This part holds the root of one arm of a six-rotor spraying drone down in the moulded body. Distances run from the aircraft's centre along the arm, heights from the arm's axis.

- Arm: a 40 mm tube that starts at 90 mm, with a 4.2 mm cross hole at 129 mm. It must neither turn nor slide.
- Body: saddles under the tube, and four posts with threaded inserts, tops at -0.2 mm. M4 posts of 10.5 mm stand at 98 mm, M5 posts of 12 mm at 160 mm, all 26.5 mm to either side.
- Above lies a 2.5 mm deck, underside at +24 mm, with a 12.3 mm hole at 129 mm. The same screws pass through it. Deck and arm must locate each other.
- Load: 147 N upward at 814 mm.
- The arm's lead must be tied just inboard of the tube.
- Spray mist; 18,000 a year.

The 147 N at the rotor lifts the outer screws with 147 × 716/62 = 1.7 kN, so the cap needs a solid path from tube to screws at both stations. I put a block there, 10 mm thick and 63 mm wide, and join the two by a box with 2.5 mm walls.

Glass-filled nylon, injection-moulded, suits 18,000 a year and lets one piece do several jobs. The blocks are cored from above, which keeps the walls even and leaves 3 mm over the tube.

The underside lies at the arm's axis, 0.2 mm above the inserts. The screws therefore squeeze the tube first and then land.

A 12 mm key rises into the deck's hole. It holds an M4 insert, and its 8 mm screw reaches into the tube's cross hole, which stops turning and sliding. Tabs reach down to -7 mm between the posts and take pushes along the arm. An 8 mm wide hook at 83 mm holds the lead's tie.

The part in CadQuery (millimetres):

```python
"""Root clamp. A cap that four screws draw onto the tube, until it lands on their inserts.
Its tabs lie between the shell's posts and its key in the deck; the arm's lead is tied to its hook."""

import cadquery as cq

DRAFT = 1
RIB_DRAFT = 0.6
M4 = 4
M5 = 5
WALL = 3
SIDE_FACE = 180
M4_INSERT_D = 5.6
M4_POST_D = 10.5
M5_POST_D = 12
CLAMP_X, CLAMP_T, CLAMP_W, CLAMP_H, CLAMP_SCREW_Y = (98, 160), 10, 63, 24, 26.5  # full thrust lifts the outer pair of screws with 1.7 kN
CLAMP_WALL, CLAMP_TAB_Z, KEY_X, KEY_D, KEY_L, KEY_TOP = 2.5, -7, sum(CLAMP_X) / 2, 12, 6, 26.3
HOOK_X, HOOK_Z, HOOK_W = 83, 9, 8
TUBE_D = 40
TUBE_START = 90
DOWN = (0, 0, -1)


def hanging(x, z):
    """A workplane that faces down."""
    return cq.Workplane(cq.Plane(origin=(x, 0, z), xDir=(1, 0, 0), normal=DOWN))


def rounded(length, width, radius):
    return cq.Sketch().rect(length, width).vertices().fillet(radius)


def tube(d):
    return cq.Workplane("YZ", origin=(TUBE_START, 0, 0)).circle(d / 2).extrude(SIDE_FACE)


(inner, outer), side, crown = CLAMP_X, CLAMP_SCREW_Y + CLAMP_WALL / 2, CLAMP_H - CLAMP_WALL
hook = [(HOOK_X - 5, HOOK_Z), (TUBE_START - 0.5, HOOK_Z), (TUBE_START - 0.2, crown), (inner - 3, crown), (inner - 3, CLAMP_H), (HOOK_X + 3.5, CLAMP_H),
        (HOOK_X + 3, HOOK_Z + WALL), (HOOK_X - 2.5, HOOK_Z + WALL), (HOOK_X - 3, HOOK_Z + 5), (HOOK_X - 4.8, HOOK_Z + 5)]

clamp = cq.Workplane("XZ").polyline(hook).close().extrude(HOOK_W, both=True)
clamp = clamp.intersect(
    cq.Workplane("XY", origin=(outer / 2, 0, HOOK_Z)).rect(outer, HOOK_W).extrude(CLAMP_H, taper=DRAFT)
)
for x in CLAMP_X:
    clamp = clamp.union(
        cq.Workplane("XY", origin=(x, 0, 0))
        .placeSketch(rounded(CLAMP_T, CLAMP_W, 3))
        .extrude(CLAMP_H, taper=RIB_DRAFT)
    )
middle = cq.Workplane("XY", origin=(KEY_X, 0, 0))
clamp = clamp.union(middle.rect(outer - inner, 2 * side).extrude(CLAMP_H, taper=RIB_DRAFT))
clamp = clamp.cut(
    middle.rect(outer - inner - CLAMP_T, 2 * (side - CLAMP_WALL)).extrude(crown, taper=RIB_DRAFT)
)

tab_start, tab_end = inner + M4_POST_D / 2 + 0.2, outer - M5_POST_D / 2 - 0.2
for y in (-CLAMP_SCREW_Y, CLAMP_SCREW_Y):
    clamp = clamp.union(
        hanging((tab_start + tab_end) / 2, 0)
        .center(0, y)
        .rect(tab_end - tab_start, CLAMP_WALL)
        .extrude(-CLAMP_TAB_Z, taper=RIB_DRAFT)
    )

clamp = clamp.union(
    cq.Workplane("XY", origin=(KEY_X, 0, crown)).circle(KEY_D / 2).extrude(KEY_TOP - crown, taper=RIB_DRAFT)
)
clamp = clamp.union(hanging(KEY_X, crown).circle(KEY_D / 2).extrude(crown + KEY_L - KEY_TOP, taper=DRAFT))
clamp = clamp.cut(tube(TUBE_D))

for x in CLAMP_X:
    hollow = (
        hanging(x, CLAMP_H)
        .placeSketch(rounded(CLAMP_T - 2 * CLAMP_WALL, 2 * (CLAMP_SCREW_Y - M5), 1))
        .extrude(CLAMP_H - 9, taper=RIB_DRAFT)
        .cut(tube(TUBE_D + 2 * WALL))
    )
    clamp = clamp.cut(hollow)

clamp = clamp.cut(middle.circle(M4_INSERT_D / 2).extrude(KEY_TOP))
for x, screw in zip(CLAMP_X, (M4, M5)):
    for y in (-CLAMP_SCREW_Y, CLAMP_SCREW_Y):
        clamp = clamp.cut(
            cq.Workplane("XY", origin=(x, y, 0)).circle((screw + 0.3) / 2).extrude(CLAMP_H, taper=-RIB_DRAFT)
        )

result = clamp
```
